Job: join two guide rods and an air cylinder's rod into one slide, and carry a gripper station at each end. Datum: the cylinder's axis, z up, on the face toward the cylinder.

- Guide rods, 16 mm, at y ±82, z 0, each with an M6 thread in its end.
- Cylinder: M6 stud at the centre, 121 N.
- First station: bolted to the front face with M4 at y -129.5 and -73.5, z 25.5, and two 4 mm pins at y -115.5 and -87.5 on the same level. It reaches back over the bar at z 33.2.
- Second station: a plate on the top edge at z 33, with M4 at y 90 and 128; a gusset behind, with M4 at y 119, z 2 and 14.
- Three M3 threads for hose clips: on the front at y 0, z 20 and at y 100, z 8, and below at y 70, 6.5 mm ahead of the datum face, where a post hangs down just in front of the fixed plate.
- A fixed plate lies 24 mm below the axis.
- Light, as it rides at the arm's far end. 500 a year.

The bar is a beam on two rods, pushed in the middle. I mill it from 6061, 272 mm long, 50 mm high and 10 mm thick. Its underside lies 17 mm below the axis, 7 mm clear of the fixed plate.

Two recesses of 55 by 38 mm, 7.5 mm deep, save mass between the cylinder and the rods. The weakest section is at their inner edge, 9 mm from the middle. There 60.5 N × 73 mm = 4,400 N mm acts on a section modulus of about 190 mm³, which gives 23 MPa.

The rods' M6 heads and the gusset's screws are let into the front. The first station's screws come from behind. The two pin holes are reamed right through, so that station returns to the same place after a repair. The centre thread takes the stud of the cylinder's floating joint.

The top edge is 4 mm lower between the stations. Threads in the edges are tapped in a jig, and the bar is tumbled and painted with its fits masked.

The part in OpenSCAD (millimetres):

```openscad
// Crossbar. The brief's datum lies at x 313, y 0, z 42; x points away from the cylinder.

$fn = 96;
eps = 0.01;

// Screw sizes, by nominal diameter
PITCH = [[3, 0.5], [4, 0.7]];
CLEARANCE = [[4, 4.5], [6, 6.6]];
COUNTERBORE = [[4, 7.8], [6, 11]];

GUIDE_Z = 42;
GUIDES = [[-82, GUIDE_Z], [82, GUIDE_Z]];
BAR_X = [313, 323];
BAR_HALF = 136;
BAR_Z = [25, 75];
BAR_STEP = 4;
BRACKET_Y = [-136, -67];
BRACKET_MID = (BRACKET_Y[0] + BRACKET_Y[1]) / 2;
TABLE_PLATE_Y = [81, 135];
TABLE_BASE = 83;

// Spots are (y, z) for holes along x and (x, y) for holes along z
ROD_SEAT = BAR_X[0] + 4;
BRACKET_SCREWS = [for (side = [-1, 1]) [BRACKET_MID + side * 28, 67.5]];
BRACKET_SEAT = BAR_X[0] + 4.5;
BRACKET_PINS = [for (side = [-1, 1]) [BRACKET_MID + side * 14, 67.5]];
GUSSET_SCREWS = [[119, 44], [119, 56]];
GUSSET_SEAT = BAR_X[1] - 5;
TABLE_PLATE_SCREWS = [[318, 90], [318, 128]];
TABLE_PLATE_REACH = 10 - (TABLE_BASE - 4.5 - BAR_Z[1]);
BAR_POST = [319.5, 70];
BAR_POST_REACH = 6;
CLIP_WALL = 1.2;
CLIP_REACH = 8 - 2 * CLIP_WALL;
CLIPS = [[0, 62], [100, 50]];  // middle clip, table clip

low = BAR_Z[0];
high = BAR_Z[1];
half = BAR_HALF;
left = BRACKET_Y[1];
right = TABLE_PLATE_Y[0];

// Extrudes a (y, z) profile along x, from a to b.
module boss(a, b) {
    translate([a, 0, 0])
        rotate([90, 0, 90])
            linear_extrude(b - a)
                children();
}

module bar_profile() {
    // rounds the two inner corners of the step
    offset(r = -7) offset(delta = 7)
        polygon([
            [7 - half, low], [half - 7, low], [half, low + 7], [half, high],
            [right + 2, high], [right - 2, high - BAR_STEP],
            [left + 4, high - BAR_STEP], [left, high],
            [-half, high], [-half, low + 7]
        ]);
}

module recess_profile(ys, zs, r) {
    offset(r = r) offset(delta = -r)
        translate([ys[0], zs[0]])
            square([ys[1] - ys[0], zs[1] - zs[0]]);
}

module holes(spots, d, a, b) {
    for (p = spots)
        translate([a, p[0], p[1]])
            rotate([0, 90, 0])
                cylinder(d = d, h = b - a);
}

module through(spots, d) {
    holes(spots, d, BAR_X[0] - eps, BAR_X[1] + eps);
}

// Clearance holes, counterbored from the front (high x) or the back down to the seat.
module cleared(spots, d, seat, front = true) {
    through(spots, lookup(d, CLEARANCE));
    holes(spots, lookup(d, COUNTERBORE),
          front ? seat : BAR_X[0] - eps,
          front ? BAR_X[1] + eps : seat);
}

// A blind thread down from the origin, with the drill's run-out.
module tapped(d, reach) {
    pitch = lookup(d, PITCH);
    end = reach + 1.6 * pitch;
    bottom = end + 1.6 * pitch;
    translate([0, 0, -end])
        cylinder(d = d, h = end + eps);
    translate([0, 0, -bottom])
        cylinder(d = d - pitch, h = bottom);
}

difference() {
    boss(BAR_X[0], BAR_X[1])
        bar_profile();

    for (ys = [[-64, -9], [9, 64]])
        boss(BAR_X[0] + 2.5, BAR_X[1] + eps)
            recess_profile(ys, [low + 4, high - 8], 7);

    cleared(GUIDES, 6, ROD_SEAT);
    through([[0, GUIDE_Z]], 6);  // M6
    cleared(BRACKET_SCREWS, 4, BRACKET_SEAT, front = false);
    through(BRACKET_PINS, 4);
    cleared(GUSSET_SCREWS, 4, GUSSET_SEAT);

    for (p = TABLE_PLATE_SCREWS)
        translate([p[0], p[1], high])
            tapped(4, TABLE_PLATE_REACH);

    translate([BAR_POST[0], BAR_POST[1], low])
        rotate([180, 0, 0])
            tapped(3, BAR_POST_REACH);

    for (p = CLIPS)
        translate([BAR_X[1], p[0], p[1]])
            rotate([0, 90, 0])
                tapped(3, CLIP_REACH);
}
```
